Until a transformer is fitted out, the open socket of its bushing well must stay clean behind a cover that a fitter pulls off by hand with 5 to 50 N. The cover goes on a rigid round collar, 67.0 mm across at the mouth and widening by 0.6° a side, with a 3 mm rounded outer edge and a flat end face between 45.4 and 61 mm across; a flange, cut back to 78 mm across, surrounds the collar from 12.3 mm behind the mouth. Air in the socket must escape while it is pushed on, and 100,000 are needed a year.

Pushing on and pulling off by hand suits a soft, springy plastic, so the cap is LDPE, injection moulded with a 0.9 mm wall. Its skirt slides freely over the collar; only a rounded bead, 6.7 mm behind the mouth, grips. The bead overlaps the collar by about 0.3 mm on the radius, a stretch of some 0.9 %. In the mould it stands about 0.45 mm inside the bore and strips off the core without moving parts. The pull-off force still needs testing.

A low lip, 52 mm in mean diameter, seats on the collar's flat end and sets the depth. The skirt then reaches 11.2 mm along the collar and stops 1.1 mm short of the flange.

Bead and lip are each broken by three 6° gaps in line, which let the socket's air out. The skirt has 0.6° of draft, and its open end is the wider one, which helps it start.

The model, in FreeCAD:

```python
"""Dust cap. Heights count from the outside of its closed end, toward the flange; the collar's mouth is at CAP_SEAT_Z."""

import FreeCAD as App
import Part
from FreeCAD import Vector
from math import radians, sin, tan

DRAFT = 1
FINE_DRAFT = 0.6
FINE_SLOPE = tan(radians(FINE_DRAFT))
PROFILE = 105  # degrees round the axis, the middle of one vent gap
COLLAR_R = 33.6
CAP_WALL, CAP_HEIGHT, CAP_PLAY, CAP_GRIP, CAP_BEAD_Z = 0.9, 14.5, 0.15, 0.42, 10
CAP_SEAT_R, CAP_SEAT_Z, CAP_ARCS, CAP_VENT_ANGLE = 26, 3.3, 3, 6

ORIGIN, AXIS = Vector(0, 0, 0), Vector(0, 0, 1)


def outline(*corners):
    """A face through corners (x, z), rounded where a corner is (x, z, radius)."""
    points = [Vector(c[0], 0, c[1]) for c in corners]
    bends = []
    for i, corner in enumerate(corners):
        point = points[i]
        if len(corner) == 2:
            bends.append([point])
            continue
        radius = corner[2]
        back = (points[i - 1] - point).normalize()
        ahead = (points[(i + 1) % len(points)] - point).normalize()
        half = back.getAngle(ahead) / 2
        reach = radius / tan(half)
        middle = point + (back + ahead).normalize() * (radius / sin(half) - radius)
        bends.append([point + back * reach, middle, point + ahead * reach])

    edges = []
    for i, bend in enumerate(bends):
        if len(bend) == 3:
            edges.append(Part.Arc(*bend).toShape())
        edges.append(Part.LineSegment(bend[-1], bends[(i + 1) % len(bends)][0]).toShape())
    return Part.Face(Part.Wire(edges))


bore, bead, lean = COLLAR_R + CAP_PLAY, COLLAR_R - CAP_GRIP, CAP_HEIGHT * FINE_SLOPE
cap = outline((0, 0), (bore + CAP_WALL - lean, 0, 1), (bore + CAP_WALL, CAP_HEIGHT), (bore, CAP_HEIGHT),
              (bore - lean, CAP_WALL, 0.5), (0, CAP_WALL))
cap = cap.revolve(ORIGIN, AXIS, 360).rotated(ORIGIN, AXIS, PROFILE)

# A bead grips the collar and a lip seats on the mouth; gaps in both let the socket's air out
foot = CAP_WALL / 2
tip = foot - (CAP_SEAT_Z - CAP_WALL) * tan(radians(DRAFT))
profiles = [
    outline((bore + 0.1, CAP_BEAD_Z + 3), (bead, CAP_BEAD_Z, 3), (bore + 0.1, CAP_BEAD_Z - 3)),
    outline((CAP_SEAT_R - foot, CAP_WALL), (CAP_SEAT_R + foot, CAP_WALL),
            (CAP_SEAT_R + tip, CAP_SEAT_Z), (CAP_SEAT_R - tip, CAP_SEAT_Z)),
]
arcs = []
for profile in profiles:
    arc = profile.revolve(ORIGIN, AXIS, 360 / CAP_ARCS - CAP_VENT_ANGLE)
    for i in range(CAP_ARCS):
        arcs.append(arc.rotated(ORIGIN, AXIS, PROFILE + CAP_VENT_ANGLE / 2 + i * 360 / CAP_ARCS))

result = cap.multiFuse(arcs).removeSplitter()
Part.show(result)
```
